A camera drone's lower deck sits 60 mm above a shelf that carries its batteries and landing legs, and slim posts alone would let the two sway lengthwise. We need an upright wall for each side, 300 a year, to take 65 N of lengthwise force between them. Deck and shelf are both 2 mm thick, and each has two round-ended slots, 14.2 x 2.2 mm, in line with the wall and 74 mm apart between centres; nothing may stand out beyond the plates' outer faces. In the wall's line the deck's front edge lies 27 mm ahead of the front slot's centre.

The force runs in the plane of the wall, so a flat plate is enough. I rout it from 2 mm carbon sheet, which needs no tooling and suits the 2.2 mm slots.

The body is 59.8 mm high, so it drops between the faces with 0.2 mm to spare. Two 12 mm wide tabs, 74 mm apart, stand out at top and bottom. Over the tabs the wall measures 63.6 mm, which leaves each tab 0.2 mm below the outer face. At 65 N, two tabs of 24 mm² each see only 1.4 MPa in shear.

The body is 125 mm long, well beyond the tabs. Its front end stands 5 mm beyond the deck's edge and its corners are rounded, so it bears on the plates over 118 mm when the frame tries to rack. The plates' middles are 62 mm apart, and the couple is only 65 x 62/118 = 34 N. The posts keep the plates together, so the wall needs no screws. There is also one 18 x 4 mm slot near the rear tab.

Left dry, the tabs would be loose lengthwise: each has up to 0.46 mm of play either way in its slot, so the deck could sway up to 0.9 mm on the shelf before the walls take the force. I therefore have them bedded in thickened epoxy in all their slots, and wiped flush. The shelf's slots come first, with the deck set on dry to line the walls up, and must cure before the battery trays are bolted under the shelf, or the epoxy would glue the trays on. The deck's slots follow as the deck is screwed down. From then on deck and shelf no longer come apart, and a broken wall has to be cut out.

No router can cut the eight inner corners at the tabs' feet sharp. A 2 mm cutter leaves a 1 mm radius there, which would foul the slots' ends and hold the plates about 0.1 mm too far apart. Each corner therefore has a relief in the body's edge, close beside the tab, 2 mm wide and 1 mm deep.

The part in build123d (millimetres):

```python
"""Side wall, drawn lying flat: x runs aft, and y runs up from the wall's mid-height."""

from build123d import *

PLATE_T = 2
SHELF_GAP = 60
WALL_X = (-50, 75)
WALL_TABS = (-18, 56)
TAB_W = 12  # the tabs are bedded in thickened epoxy in all their slots, and wiped flush
CUTTER_D = 2

with BuildPart() as part:
    with BuildSketch():
        with Locations((sum(WALL_X) / 2, 0)):
            RectangleRounded(WALL_X[1] - WALL_X[0], SHELF_GAP - 0.2, 1.5)
        with Locations(*[(x, 0) for x in WALL_TABS]):
            RectangleRounded(TAB_W, SHELF_GAP + 2 * PLATE_T - 0.4, 0.6)
        # reliefs beside the tabs' feet, so that no corner radius fouls the slots' ends
        with Locations(*[(x + s * (TAB_W + CUTTER_D) / 2, t * (SHELF_GAP - 0.2) / 2) for x in WALL_TABS for s in (-1, 1) for t in (-1, 1)]):
            Circle(CUTTER_D / 2, mode=Mode.SUBTRACT)
        with Locations((54, -5)):
            SlotOverall(18, 4, mode=Mode.SUBTRACT)
    extrude(amount=PLATE_T)

result = part.part
```
